The whole light of a ceiling fan, about 1.5 kg, hangs from this part, which sits on the motor's fixed shaft and must not turn when the owner twists the glass off. With the light pan's upper face as datum, the shaft has an M14 × 1 thread with flats 12 mm apart and a fixed nut whose lower face is 21.5 mm up, with a second nut to follow from below; the pan needs three M4 threads on a 71 mm radius at 0, 120 and 240°, and the lamp plate three more at 60, 180 and 300°. A switch and a capacitor stand beneath, up to 14 mm high and 55 mm from the axis, while turning blade roots come down to 13 mm outside a 70 mm radius; 50,000 a year, dry air, hidden from view.

The nut is high, the threads are low, and wiring needs the space between, so the part is a hat drawn from 1.5 mm DC01 steel. Its 20 mm height gives the switch and capacitor room. The wall slopes from 54 to 60 mm radius and the flange lies flat on the pan out to 78 mm, well under the blade roots.

The centre hole copies the shaft's section, 14.2 mm with flats 12.2 mm apart, so the plate is centred by the thread and keyed by the flats.

A 1.5 mm sheet would hold only two turns of an M4 thread, so the flange has six 5.4 mm holes for clinch nuts. The load is small: four times 15 N is 60 N over the six screws. Zinc plating is enough out of sight.

The model, in CadQuery:

```python
"""Lower plate."""

from math import atan2, tan
import cadquery as cq

SHAFT_THREAD = 14
FLATS = 12
PLATE = [(0, 20), (54, 20, 4), (60, 0, 6), (78, 0)]
PLATE_T = 1.5
PLATE_HOLES_R = 71
CLINCH_HOLE = 5.4


def sheet_section():
    """Sheet above the line through PLATE, with concentric bends."""
    start, crown, foot, rim = PLATE
    slope = atan2(crown[1] - foot[1], foot[0] - crown[0])
    shift = PLATE_T * tan(slope / 2)
    crown_top = (crown[0] + shift, crown[1] + PLATE_T)
    foot_top = (foot[0] + shift, foot[1] + PLATE_T)
    points = [
        start,
        crown[:2],
        foot[:2],
        rim,
        (rim[0], rim[1] + PLATE_T),
        foot_top,
        crown_top,
        (start[0], start[1] + PLATE_T),
        start,
    ]
    bends = [
        (crown[:2], crown[2]),
        (foot[:2], foot[2]),
        (foot_top, foot[2] - PLATE_T),
        (crown_top, crown[2] + PLATE_T),
    ]
    section = cq.Sketch().polygon(points)
    for (x, y), radius in bends:
        section = (
            section.vertices(cq.selectors.NearestToPointSelector((x, y, 0)))
            .fillet(radius)
            .reset()
        )
    return section


# A round pressing
plate = (
    cq.Workplane("XZ")
    .placeSketch(sheet_section())
    .revolve(360, (0, 0, 0), (0, 1, 0))
)

keyed_hole = (
    cq.Workplane("XY")
    .circle(SHAFT_THREAD / 2 + 0.1)
    .extrude(2 * PLATE[0][1])
    .intersect(
        cq.Workplane("XY")
        .rect(2 * SHAFT_THREAD, FLATS + 0.2)
        .extrude(2 * PLATE[0][1])
    )
)

# Pan and lamp plate holes, alternating around the rim
clinch_holes = (
    cq.Workplane("XY")
    .polarArray(PLATE_HOLES_R, 0, 360, 6)
    .circle(CLINCH_HOLE / 2)
    .extrude(2 * PLATE_T)
)

result = plate.cut(keyed_hole).cut(clinch_holes)
```
